A slide behind the isolator's escutcheon locks it off. Drawn down 12, at OFF only, it must bare an eye for a 6 mm shackle, block the hub and trap the shaft's cross pin, so the door stays shut. From the shaft's axis at the door's face: x right, y up, z outward.

- Pocket: x ±28.3, y −38 to 42, 3.6 deep; on the left to x −39.3 between y 7 and 27.
- Exit: x −28.3 to −9.7, from y −26 down through the lower edge at y −45, 3.6 deep; its leftmost 3.6 is 16.3 deep, and the corner between the two depths is chamfered 2 × 2.
- Return spring: 4 across, at x −37, pushes up at y 20.
- Shaft: 12 square. Its pin, 6 × 32, level at OFF, passes the undrawn slide as the door opens.
- Hub's dog: 8 wide, radius 14 to 22, from z 0.5 outward; up at OFF, right at ON. It pushes with 25 N m.

Indoors; 120 a year, one each.

When someone forces a locked lever, the dog presses on the slide's edge with 25,000 / 18 = 1,390 N. Over 2.8 × 8 mm that is about 60 MPa, easy for 3 mm S235. I laser cut it, bend it once and zinc plate it.

One opening does several jobs. A 23 mm hole with a 40 × 10 mm slot passes shaft and pin. A quarter circle of 23 mm radius lets the dog swing to ON, where it stops the slide after about 3 mm. At OFF the dog stands in an 8.6 mm slot, so the slide can come down and then hold it. The shaft's own slot is 15 mm wide, which leaves 8.5 mm of steel behind the pin's left end.

The bent fin stands 6 mm below the escutcheon as a grip. Drawn, its 7 mm eye clears the edge by 0.5 mm. The eye starts only 0.2 mm above the bend, so it is drilled afterwards and stays round. An ear on the left takes the spring.

CAD program (OpenSCAD, mm):

```openscad
// Padlock slide.

$fn = 96;

SPIGOT_D = 45;
SHAFT = 12;
CROSS_PIN_D = 6;
CROSS_PIN_L = 32;
KEYHOLE_D = 23;
KEYHOLE_SLOT = [CROSS_PIN_L + 8, CROSS_PIN_D + 4];
HASP_W = 56;
HASP_YS = [-26, 42];
HASP_T = 3;
HASP_PLAY = 0.3;
HASP_PULL = 12;
DOG_W = 8;
FIN_YS = [-51, -29];
FIN_H = 16;
FIN_FOOT = 18;
HASP_HOLE = 7;
HASP_EYE = [-37, 10];  // the eye's y and z
HASP_SPRING_OUTER = 4;
HASP_SPRING_X = -37;
HASP_EAR = [20, 26];

slot = DOG_W + 2 * HASP_PLAY;
sweep_r = SPIGOT_D / 2 + 0.5;
fin = (HASP_T - HASP_W) / 2;
foot = FIN_FOOT - HASP_W / 2;
eps = 0.01;

function about(size, middle = 0) = [middle - size / 2, middle + size / 2];

function arc(c, r, from, to, steps = 24) =
    [for (i = [0:steps]) let (a = from + (to - from) * i / steps) c + r * [cos(a), sin(a)]];

// A rectangle between two x and two y.
module block(xs, ys) {
    translate([xs[0], ys[0]])
        square([xs[1] - xs[0], ys[1] - ys[0]]);
}

// A rectangle with round corners.
module pad(xs, ys, r) {
    offset(r = r)
        offset(delta = -r)
            block(xs, ys);
}

module keyhole() {
    circle(d = KEYHOLE_D);
    pad(about(KEYHOLE_SLOT[0]), about(KEYHOLE_SLOT[1]), 1);
}

// the dog's way from OFF to ON
module sweep_room() {
    intersection() {
        circle(r = sweep_r);
        block([-slot / 2, sweep_r], [-KEYHOLE_SLOT[1] / 2, sweep_r]);
    }
}

module plate_outline() {
    difference() {
        union() {
            pad(about(HASP_W), HASP_YS, 2);
            block([HASP_SPRING_X - HASP_SPRING_OUTER / 2, 0], HASP_EAR);
            block([fin + 1.5 * HASP_T, foot], [FIN_YS[1] - HASP_T, 0]);  // runs into the fin's foot
        }
        keyhole();
        sweep_room();
        block(about(SHAFT + 3), [0, SHAFT / 2 + 1.5 + HASP_PULL]);  // passes the shaft, and not its cross pin
        block(about(slot), [0, sweep_r + HASP_PULL]);  // takes the dog
    }
}

// The section of the fin and its foot, with a square fold; the inside radius is HASP_T.
module folded() {
    bend = [fin + 1.5 * HASP_T, 2 * HASP_T];
    top = FIN_H - HASP_PLAY;
    polygon(concat(
        [[fin - HASP_T / 2, top]],
        arc(bend, 2 * HASP_T, 180, 270),
        [[foot, 0], [foot, HASP_T]],
        arc(bend, HASP_T, 270, 180),
        [[fin + HASP_T / 2, top]]
    ));
}

difference() {
    translate([0, 0, HASP_PLAY]) {
        linear_extrude(HASP_T)
            plate_outline();
        translate([0, FIN_YS[1], 0])
            rotate([90, 0, 0])
                linear_extrude(FIN_YS[1] - FIN_YS[0])
                    folded();
    }
    // for a shackle of 5 to 6.5
    translate([fin, HASP_EYE[0], HASP_EYE[1]])
        rotate([0, 90, 0])
            cylinder(d = HASP_HOLE, h = HASP_T + 2 * eps, center = true);
}
```
